We need a lift-off cover for the battery bay of a foam model jet, 50,000 a year. Measure y from the opening's front edge and z from the ledge it rests on.

The opening is 47.6 × 118.2 mm at z 21.5, with corners of 4.5 mm radius, and closes by 4° a side toward the ledge. The cover continues the body's skin: on the centre line z 18 in front and 9 at the rear, at the side edges about 6 and 2.3. Behind the opening is a tunnel 15.3 wide and 11 deep, with its roof at z 3.1.

The battery's top is at z −4.5, from y 16 to 58. Plugs and loops of lead rise to z 1.7 between y 34 and 94, within 15 mm of the centre line. A latch with a 6 × 13 × 1.1 plate, underside at z 5.5, has its ball axis at y 8; its finger fin is 1.4 thick. The ball snaps into a round collar on the body, which stands up to z 4.5 and is 6.4 across at the ledge. The pull on the fin is 5 N just before the catch lets go. Tools open straight.

Moulded EPP matches the body and survives being dropped. The sides follow the opening's 4° lean with a 0.3 mm gap, so the cover drops in freely and centres itself.

One latch is enough, because a tongue 12 mm wide and 3 mm thick reaches about 6.5 mm into the tunnel and holds the rear. It clears the tunnel's roof by 0.1 mm. A pad 20 × 5 mm hangs down to 0.8 mm above the battery and stops it from jumping out in a hard landing. In a crash it holds only as long as the latch, which takes nearly all of the push: apart from its pocket's grip, the 22 g battery can force the cover open from about 5 N / 0.022 kg = 230 m/s² upward, 23 times gravity. Behind the pad, a hollow 31 mm wide and 3.5 mm deep gives the plugs and leads room.

The latch slides in from the front, into a recess for its plate and a 1.7 mm slit for its fin, both of which a straight core can form. The weak spot is the rear of the side edges, where skin and ledge leave less than 3 mm of foam.

The model, in CadQuery:

```python
"""Hatch. x runs across from the centre line, y aft and z up from the aircraft's nose tip: the brief's y 0 is y 141 here, and its z 0 is z 12.5."""

import math
import cadquery as cq

SPAN, LENGTH, NOSE_Y = 325, 465, 66
EDGE = [  # half-width, height of the edge, length of its rounding
    (66, 22, 2, 11), (110, 34.5, 2, 16), (160, 48.5, 2, 22), (210, 63, 1.8, 28), (238, 70.5, 1.3, 30), (254, 73.5, 0.9, 30),
    (272, 75, 0.3, 30), (286, 81.5, -0.3, 32), (307, 101, -1.1, 34), (343, 136, -2.5, 32), (366, 158.5, -3.4, 24),
    (384, 164.5, -3.6, 12), (410, 164.5, -3.6, 9), (470, 164.5, -3.6, 9)]
WING = [  # upper face at the root and at the tip, lower face at the root and at the tip
    (66, 5.5, 5.5, -1, -1), (130, 7, 6, -1, -2), (200, 8.8, 5, -1.2, -3), (280, 8.4, 2, -1.7, -4.5), (331, 7.8, 0.5, -2.9, -5.3),
    (372, 5.8, -0.9, -4.8, -5.6), (400, 3, -1.7, -6, -6), (424, 0.5, -2.5, -6.2, -5.8), (448, -1.4, -2.8, -4.7, -5.4), (470, -2, -3, -4.5, -5.4)]
SPINE = [  # height, half-width, and how hollow its flanks are
    (66, 22.5, 22, 1.4), (95, 27, 30, 1.6), (130, 30.2, 40, 1.75), (155, 30.6, 45, 1.85), (195, 28.5, 47, 2), (226, 25.5, 48, 2),
    (257, 22, 44, 2), (290, 19, 35, 2), (332, 15, 28, 2), (380, 10, 26, 2), (428, 4.5, 28, 2), (470, 0, 34, 2)]
KEEL = [  # depth, half-width, and how hollow its flanks are
    (66, -10.4, 22, 1.4), (120, -11.7, 36, 1.9), (200, -12.7, 42, 2), (293, -13.8, 47, 2), (384, -14.5, 58, 2), (470, -11.3, 68, 2)]
HUMP = [  # height over the wing and half-width of the hump over each duct
    (66, 0, 9), (246, 0, 10), (262, 4.2, 14), (280, 7.6, 19), (313, 10.2, 23), (340, 11, 24), (368, 10, 24), (398, 7.6, 23),
    (420, 5, 21), (440, 1.8, 19), (456, 0, 18), (470, 0, 18)]
HUMP_X, ROOT_X = 44.5, 65
SKIN_STATIONS, SKIN_POINTS = 41, 24
DRAFT, FINE_DRAFT = 2, 0.6  # on foam, and in the narrow slit for the latch's fin
SHUT_DRAFT = 4
GATE_RELIEF = (0.9, 3)  # a notch in the foam for the stub of a plastic piece's gate
HATCH_HALF, HATCH_Y, HATCH_R, HATCH_GAP, LEDGE_Z, BAY_FLOOR_Z = 23.8, (141, 259.2), 4.5, 0.3, 12.5, -4
HATCH_TOP_Z = 34
BATTERY_BAY = (15.5, 156.5, 206)
TONGUE_HALF, TONGUE_LENGTH, TONGUE_THICK = 6, 5, 3
LATCH_Y = 149
WALL = 1.1
GRIP_THICK = 1.4
GRIP_Y = (-0.5, 6.5)
LATCH_PLATE, LATCH_Z = (6, 13), 18
BATTERY = (24, 42, 12)
BOARD_Y = 236
BATTERY_TOP_Z = BAY_FLOOR_Z + BATTERY[2]


def tan(degrees):
    return math.tan(math.radians(degrees))


def sin(degrees):
    return math.sin(math.radians(degrees))


def cos(degrees):
    return math.cos(math.radians(degrees))


def along(rows, y):
    """A table's columns at y, on smooth curves that never overshoot its rows."""
    k = min(max(sum(r[0] <= y for r in rows) - 1, 0), len(rows) - 2)
    step = rows[k + 1][0] - rows[k][0]
    t, values = (y - rows[k][0]) / step, []
    for c in range(1, len(rows[0])):
        rates = [(b[c] - a[c]) / (b[0] - a[0]) for a, b in zip(rows, rows[1:])]
        slopes = [rates[0], *(2 * p * q / (p + q) if p * q > 0 else 0 for p, q in zip(rates, rates[1:])), rates[-1]]
        values.append((1 + 2 * t) * (1 - t) ** 2 * rows[k][c] + t * (1 - t) ** 2 * step * slopes[k]
                      + t * t * (3 - 2 * t) * rows[k + 1][c] + t * t * (t - 1) * step * slopes[k + 1])
    return values


def stations(first, last, count):
    return [first + (last - first) * k / (count - 1) for k in range(count)]


def about(middle, size):
    return middle - size / 2, middle + size / 2


def block(xs, ys, zs, radius=0, draft=DRAFT):
    """A block or a pocket with draft: full size at the first z, narrowing toward the second."""
    outline = cq.Sketch().rect(abs(xs[1] - xs[0]), abs(ys[1] - ys[0]))
    if radius:
        outline = outline.vertices().fillet(radius).reset()
    return (
        cq.Workplane("XY", origin=(sum(xs) / 2, sum(ys) / 2, zs[0]))
        .placeSketch(outline)
        .extrude(zs[1] - zs[0], taper=draft)
    )


def half_section(y, count=SKIN_POINTS):
    """Points of the station y from the spine round the edge to the keel: a wing with a rounded edge, a spine, a hump and a keel."""
    half, edge, run = along(EDGE, y)
    wing, (hump, hump_half), inner = along(WING, y), along(HUMP, y), min(half, 100)
    outer = [max(2 * k / count - 1, 0) for k in range(count + 1)]
    xs = [inner * sin(90 * k / count) + (half - inner) * (1 - (1 - t) ** 3 * (1 + 3 * t)) for k, t in enumerate(outer)]
    points = []
    for root, tip, (crest, reach, hollow), swell, row in ((*wing[:2], along(SPINE, y), hump, xs), (*wing[2:], along(KEEL, y), 0, xs[-2::-1])):
        for x in row:
            outboard = (x - ROOT_X + math.hypot(x - ROOT_X, 10)) / 2 / (SPAN / 2 - ROOT_X)
            rounding = math.sqrt(max(1 - max(1 - (half - x) / run, 0) ** 2, 0))
            ridge = max(cos(90 * min(x / min(reach, half), 1)), 0) ** hollow
            bulge = max(1 - abs((x - HUMP_X) / hump_half) ** 3, 0) ** 2
            points.append(cq.Vector(x, y, edge + (root + (tip - root) * outboard - edge) * rounding + (crest - root) * ridge + swell * bulge))
    return points


def half_skin():
    """A loft through all stations; each is level at the spine and the keel, so that the halves meet smoothly."""
    wires = []
    for y in stations(NOSE_Y, LENGTH + 2, SKIN_STATIONS):
        points = half_section(y)
        level = cq.Vector(points[1].x, 0, 0)
        skin = cq.Edge.makeSpline(points, tangents=[level, level * -1], parameters=list(range(len(points))), scale=False)
        wires.append(cq.Wire.assembleEdges([skin, cq.Edge.makeLine(points[-1], points[0])]))
    return cq.Workplane(obj=cq.Solid.makeLoft(wires))


def hatch_outline(gap=0):
    return block(about(0, 2 * (HATCH_HALF - gap)), (HATCH_Y[0] + gap, HATCH_Y[1] - gap), (HATCH_TOP_Z, LEDGE_Z), HATCH_R - gap, SHUT_DRAFT)


def hatch_tongue(top):
    """It widens upward like the hatch's sides, here as far as top."""
    grow = (top - LEDGE_Z) * tan(SHUT_DRAFT)
    return block(about(0, 2 * (TONGUE_HALF + grow)), (HATCH_Y[1] - 6 - grow, HATCH_Y[1] + TONGUE_LENGTH + grow), (top, LEDGE_Z), 2 + grow, SHUT_DRAFT)


def latch_slot():
    """The latch slides in from the front: a recess for its plate and a slit for its grip."""
    recess = block(about(0, LATCH_PLATE[0] + 0.6), (HATCH_Y[0] - 2, LATCH_Y + LATCH_PLATE[1] / 2 + 0.3 + GATE_RELIEF[0]), (LEDGE_Z, LATCH_Z + WALL))
    slit = block(about(0, GRIP_THICK + 0.3), (HATCH_Y[0] - 1.5, LATCH_Y + GRIP_Y[1] + 0.15), (LATCH_Z, 33), draft=FINE_DRAFT)
    return recess.union(slit)


def make_hatch():
    return (
        hatch_outline(HATCH_GAP)
        .union(hatch_tongue(LEDGE_Z + TONGUE_THICK))
        # A stop just above the battery, and room for the plugs and leads
        .union(block(about(0, 20), about(BATTERY_BAY[1] + 4, 5), (LEDGE_Z, BATTERY_TOP_Z + 0.8), 1.5))
        .cut(block(about(0, 2 * BATTERY_BAY[0]), (BATTERY_BAY[1] + 10, BOARD_Y + 2), (LEDGE_Z, LEDGE_Z + 3.5), 4))
        .cut(latch_slot())
        .intersect(half_skin())
        .mirror("YZ", union=True)
    )


result = make_hatch()
```
